Two joints in a gripper's toggle turn on hardened pins of 7.00 mm, and each needs a lining that can be replaced. One sits in the eye of a steel crank, 14.4 mm across; the other in a rod end's eye, 14 mm across. Both eyes are 5 mm thick and will be bored to suit. Steel links pass on both sides, 5.2 mm apart.

The joint in the crank is the harder one: 2.4 kN in normal use, 4.9 kN at worst, while it rocks about 30° and back each stroke. The one in the rod end swings 75° under less load. Grease is put in at assembly only. At two in each gripper, we need 1200 a year.

At 4.9 kN the pressure is 4900 / (7 × 4.4) = 159 MPa, with slow rocking and one filling of grease. That is high for a bronze lining, so I use bearing steel 100Cr6, turned, through-hardened to 60 HRC and ground inside and out.

One size serves both joints. The outside is 10.03 mm for a 10 mm eye, held by 0.03 mm of interference. This gives the bush a 1.5 mm wall and still leaves 2 mm of steel in the narrower eye.

The bore is 7.04 mm; pressing closes it by an estimated 0.015 mm, which leaves the pin about 0.025 mm of play for grease. The length of 5 mm matches the eyes and stays clear of the links. Chamfers of 0.3 mm at all edges lead it into the eye and the pin into the bore, and cost only 0.6 mm of bearing length.

The model, in OpenSCAD:

```openscad
// Pin bush.

$fn = 96;

PRESS = 0.03; // interference of the bush in its eye
RUN = 0.04; // play of running fits
PIN_D = 7;
BUSH_D = 10;
BUSH_EDGE = 0.3;
CRANK_T = 5;

// A tube standing on z = 0, with all four rims chamfered.
module tube(outer, inner, height, edge) {
    a = outer / 2;
    b = inner / 2;
    rotate_extrude()
        polygon([
            [a - edge, 0], [a, edge], [a, height - edge], [a - edge, height],
            [b + edge, height], [b, height - edge], [b, edge], [b + edge, 0]
        ]);
}

tube(BUSH_D + PRESS, PIN_D + RUN, CRANK_T, BUSH_EDGE);
```
